- Two of these carry the root of a folding spray boom on a drone, one above and one below it.
- Datum: axis of an 18 mm aluminium tube, running fore and aft. It is drilled 4.2 mm vertically, 9 mm to each side of the middle. The boom rises 6° outboard, and verticals and heights here lean with it.
- The boom pivots 30 mm outboard of that axis on a vertical M5 bolt. Its root is 14 mm thick and 31 mm round, centred on the datum's height.
- It swings 90°. A 4 mm pin, 10 mm inboard of the pivot, runs in the root's slot and limits it.
- The user slackens a wing nut, with a 15 mm washer, and has no spanner for the bolt's head, 8 mm across flats.
- At a 3 g landing the boom brings 3 N m.
- Wet with spray. 8,000 a year.

The cheek has to wrap a tube, hold a pivot and keep a bolt head from turning. A moulding does all three, in PA6-GF30. Upper and lower cheeks are the same piece, turned over.

One end is a half saddle for the 18 mm tube with a 3 mm wall, stopping 0.4 mm short of the middle so that the two M4 bolts can draw it tight. The other is a plate 4 mm thick and 32 mm wide, whose inner face lies 7 mm from the middle to suit the 14 mm root. The 3 N m comes to about 100 N at each edge of that root, which the wide plate takes.

A 15 mm boss over the pivot has a hexagonal pocket, 8.1 mm across flats and 3 mm deep. Below, it holds the bolt's head; above, the washer bridges it. The bolt, pivot and pin holes are drilled in a jig, so that both cheeks line up.

The model, in CadQuery:

```python
"""Boom cheek."""

import math
import cadquery as cq

WALL = 3
DRAFT = 1
CLOSE = {4: 4.2, 5: 5.1}
GEAR_D = 18
TEE_GAP = 0.8
BOOM_PIVOT = 30
CHEEK_W, CHEEK_T, CHEEK_BOLT_Y, CHEEK_BOSS_H = 32, 4, 9, 13.5
BOOM_KNUCKLE_T = 14
STOP_R = 10
STOP_D = 4
BOLT_POCKET, BOLT_POCKET_H, BOLT_BOSS_D = 8.1, 3, 15  # for the head of an ISO 4017 M5


def lean(angle, length=1):
    return length * math.tan(math.radians(angle))


def block(x0, x1, y0, y1, z0, z1, draft=DRAFT):
    """A rectangular pad, rib or pocket that starts at z0 and narrows toward z1."""
    inset = 2 * lean(draft, abs(z1 - z0))
    return (
        cq.Workplane("XY", origin=((x0 + x1) / 2, (y0 + y1) / 2, z0))
        .rect(x1 - x0, y1 - y0)
        .workplane(offset=z1 - z0)
        .rect(x1 - x0 - inset, y1 - y0 - inset)
        .loft(ruled=True)
    )


def make_boom_cheek(machined=True):
    """Two of these are bolted round the tube, and hold the boom's root between them. The lower one's pocket keeps the pivot bolt from turning."""
    face = BOOM_KNUCKLE_T / 2
    top = face + CHEEK_T
    bolts = [(0, -CHEEK_BOLT_Y), (0, CHEEK_BOLT_Y)]

    plate = (
        cq.Workplane("XY", origin=(0, 0, face))
        .moveTo(0, -CHEEK_W / 2)
        .lineTo(BOOM_PIVOT, -CHEEK_W / 2)
        .threePointArc((BOOM_PIVOT + CHEEK_W / 2, 0), (BOOM_PIVOT, CHEEK_W / 2))
        .lineTo(0, CHEEK_W / 2)
        .close()
        .extrude(CHEEK_T, taper=DRAFT)
    )
    cheek = (
        cq.Workplane("XZ")
        .circle(GEAR_D / 2 + WALL)
        .extrude(CHEEK_W / 2, both=True)
        .union(plate)
        .union(block(0, GEAR_D / 2 + WALL + 0.5, -CHEEK_W / 2, CHEEK_W / 2, face, 0))
    )
    for x, y in bolts:
        cheek = cheek.union(
            cq.Workplane("XY", origin=(x, y, face)).circle(5).extrude(CHEEK_BOSS_H - face, taper=DRAFT)
        )

    cheek = (
        cheek
        .cut(cq.Workplane("XY", origin=(0, 0, TEE_GAP / 2)).rect(200, 200).extrude(-50))
        .cut(cq.Workplane("XZ").circle(GEAR_D / 2).extrude(CHEEK_W / 2, both=True))
        .cut(block(7, 11, 2 - CHEEK_W / 2, CHEEK_W / 2 - 2, top, top - 1, 20))
    )

    pivot = cq.Workplane("XY", origin=(BOOM_PIVOT, 0, top))
    across_corners = 1 / math.cos(math.radians(30))
    pocket = (
        cq.Workplane("XY", origin=(BOOM_PIVOT, 0, top))
        .polygon(6, BOLT_POCKET * across_corners)
        .workplane(offset=BOLT_POCKET_H)
        .polygon(6, (BOLT_POCKET + 2 * lean(DRAFT, BOLT_POCKET_H)) * across_corners)
        .loft(ruled=True)
    )
    cheek = cheek.union(pivot.circle(BOLT_BOSS_D / 2).extrude(BOLT_POCKET_H, taper=DRAFT)).cut(pocket)

    if machined:
        cheek = (
            cheek
            .cut(cq.Workplane("XY").pushPoints(bolts).circle(CLOSE[4] / 2).extrude(CHEEK_BOSS_H))
            .cut(cq.Workplane("XY", origin=(BOOM_PIVOT, 0, face)).circle(CLOSE[5] / 2).extrude(CHEEK_T))
            .cut(cq.Workplane("XY", origin=(BOOM_PIVOT - STOP_R, 0, face)).circle(STOP_D / 2).extrude(CHEEK_T))
        )
    return cheek


result = make_boom_cheek()
```
